- Keeps dirt off the outer face of a robot's drive wheel and gives it a clean look. Staff take it off to reach three screws that free the wheel when the battery is dead.
- Datum: wheel axis, z = 0 on the rim's outer face, outward positive.
- Rim: 204 mm outside, 196 mm bore with a 1 mm chamfer at its mouth. A groove in the bore, 0.8 mm deep, runs from z = −5 to −7.
- The side plate inside lies at z = −8. It has six screw heads, 2.2 mm high, on a 186 mm circle at every 60° from +x.
- The three release screws stand on a 64 mm circle; their heads reach z = −2.
- It turns at 92 rpm and sees splash and kerb knocks.
- Two per machine, 3,000 a year.

It must come off in an emergency and go back on, so it snaps into the rim's groove without screws. PC-ABS is tough enough for hooks as thin as these, and moulding gives disc and hooks in one piece.

The disc is 202 mm across, just inside the rim's edge, with a wall of about 3 mm, but 1.7 mm under the outer groove, about 1.3 mm over the two notches in its edge and up to 4.6 mm in the ring that seats on the rim. Its inner face lies 1.6 mm outside the rim's face, so it clears the release screws by 3.6 mm.

Four hooks, each about 12 mm wide and 0.7 mm thick, stand midway between the plate's screws. Their barbs stand out 0.6 mm and overlap the bore by 0.45 mm. The barbs' backs slope at 45°: the cover holds in use, and a prising tool cams it out again. Square backs would lock it. Two slides in the mould form these backs.

The disc lies flat on the rim with 0.15 mm of play, so a plain edge would give a prising tool no hold. Its edge has two opposite notches in the underside, 12 mm wide, 1.5 mm deep and 2 mm high, each midway between two hooks that stand 60° apart, so that one is always in reach. The tyre's side stands 2 mm out beyond the rim's face, so a blade comes in over it at about 20°. Notches 1.5 mm high would only just take a blade 1 mm thick; these take one of 1.2 mm with 0.3 mm to spare. They end 0.5 mm short of the bore's chamfer, so they don't open into the wheel.

The hooks are thin so that they bend easily. Snapping in bends them 0.45 mm over a length of 5.6 mm, a strain of 1.5 × 0.7 × 0.45 / 5.6² = 1.5%. PC-ABS takes some 1.5% again and again; hooks 1.15 mm thick would reach 2.5%, which it takes about once. Cracks start at sharp roots, so these are rounded by 0.5 mm; the bore's chamfer leaves room for it. The four still hold with over 20 N a cover that weighs about 1 N.

The model, in build123d:

```python
"""Wheel cover. Here the rim's outer face, the brief's z = 0, lies at z = 76; outward is positive."""

import math
from build123d import *

RIM_Z = (16, 76)
PLATE_D = 196
COVER_D, CENTRE_CAP_D, SNAP_Z = 202, 60, (69, 71)
ADD, CUT = Mode.ADD, Mode.SUBTRACT
Z = Vector(0, 0, 1)


def grown(corners, by, closed=True):
    """Corners (u, v, radius) of an outline moved outward, or of an open line moved to its left."""
    points, moved = [Vector(c[0], c[1]) for c in corners], []
    hand = -1 if closed and sum(a.cross(b).Z for a, b in zip(points, points[1:] + points[:1])) > 0 else 1
    for k, (point, corner) in enumerate(zip(points, corners)):
        before, after = (point - points[k - 1]).normalized(), (points[(k + 1) % len(points)] - point).normalized()
        if not closed:
            before, after = (after, after) if k == 0 else (before, before) if k == len(points) - 1 else (before, after)
        shift = Z.cross(before + after) * (hand * by / (1 + before.dot(after)))
        radius = corner[2] if len(corner) > 2 else 0
        moved.append((point.X + shift.X, point.Y + shift.Y, radius and max(radius - hand * by * math.copysign(1, before.cross(after).Z), 0.5)))
    return moved


def outline(corners, plane=Plane.XY, grow=0, closed=True):
    """A wire through corners (u, v, radius), rounded where a radius is given."""
    corners = grown(corners, grow, closed)
    points, turns, edges = [Vector(c[0], c[1]) for c in corners], [], []
    for k, (point, (_, _, radius)) in enumerate(zip(points, corners)):
        back, on = (points[k - 1] - point).normalized(), (points[(k + 1) % len(points)] - point).normalized()
        half = math.radians(back.get_angle(on)) / 2
        reach = radius / math.tan(half)
        turns.append([point + back * reach, point + (back + on).normalized() * (radius / math.sin(half) - radius), point + on * reach] if reach > 1e-6 else [point])
    for turn, following in zip(turns, turns[1:] + turns[:1] * closed + [None] * (not closed)):
        if len(turn) == 3:
            edges.append(Edge.make_three_point_arc(*turn))
        if following and (following[0] - turn[-1]).length > 1e-5:
            edges.append(Edge.make_line(turn[-1], following[0]))
    return Wire(edges).moved(plane.location)


def chamfered(profile):
    """The corners of a profile, each chamfer as two."""
    corners = []
    for before, corner, after in zip(profile[-1:] + profile, profile, profile[1:] + profile[:1]):
        point, size = Vector(corner[:2]), -corner[2] if len(corner) > 2 else 0
        corners += [tuple(point + (Vector(other[:2]) - point).normalized() * size)[:2] for other in (before, after)] if size > 0 else [corner]
    return corners


def turned(profile, at=(0, 0), mode=ADD):
    """Revolves corners (radius, z, rounding) about an upright axis."""
    revolve(Face(outline(chamfered(profile), Plane.XZ)).moved(Pos(*at)), Axis((*at, 0), Z), mode=mode)


def sector(profile, start, end, mode=ADD):
    """The same between two angles, counted from +y toward +x."""
    revolve(Face(outline(profile, Plane.XZ)).rotate(Axis.Z, 90 - end), Axis.Z, end - start, mode=mode)


COVER_HOOKS, HOOK_W, HOOK_R = (60, 120, 240, 300), 7, PLATE_D / 2 - 0.15  # degrees; they stand between the screws
HOOK_BARB = 0.6  # its back slopes at 45 degrees, so that the cover comes off again for the release screws
HOOK_T, HOOK_ROOT = 0.7, 0.5  # thin, and rounded at the root, so that they stand being snapped in again and again
NOTCHES, NOTCH_W, NOTCH_DEEP, NOTCH_H = (90, 270), 7, 1.5, 2  # for a prising tool, which comes in at a slant over the tyre's side; the first two in degrees

r, cap, seat_, face, hook = COVER_D / 2, CENTRE_CAP_D / 2, RIM_Z[1], RIM_Z[1] + 4.5, HOOK_R
with BuildPart() as cover:
    turned([(0, face + 1), (cap - 1, face + 1, 1.2), (cap - 0.6, face - 0.8), (cap + 0.6, face - 0.8), (cap + 1, face), (r - 10.5, face), (r - 10, face - 1.2), (r - 8.5, face - 1.2), (r - 6, face + 0.4, 2), (r, face - 1.5, 1.5), (r, seat_),
            (hook - 1.8, seat_), (hook - 2.4, seat_ + 1.6), (cap - 4, seat_ + 1.6), (cap - 7, seat_ + 2.6), (0, seat_ + 2.6)])
    for angle in COVER_HOOKS:
        sector([(hook - HOOK_T - 2 * HOOK_ROOT, seat_ + HOOK_ROOT), (hook + 2 * HOOK_ROOT, seat_ + HOOK_ROOT), (hook + 2 * HOOK_ROOT, seat_), (hook, seat_, HOOK_ROOT),  # its foot lies in the disc
                (hook, SNAP_Z[1]), (hook + HOOK_BARB, SNAP_Z[1] - HOOK_BARB), (hook - 0.3, SNAP_Z[0] - 0.6), (hook - HOOK_T + 0.08, SNAP_Z[0] - 0.6),
                (hook - HOOK_T, seat_, HOOK_ROOT), (hook - HOOK_T - 2 * HOOK_ROOT, seat_)], angle - HOOK_W / 2, angle + HOOK_W / 2)
    for angle in NOTCHES:
        sector([(r - NOTCH_DEEP, seat_ - 1), (r + 1, seat_ - 1), (r + 1, seat_ + NOTCH_H), (r - NOTCH_DEEP, seat_ + NOTCH_H)], angle - NOTCH_W / 2, angle + NOTCH_W / 2, CUT)

result = cover.part
```
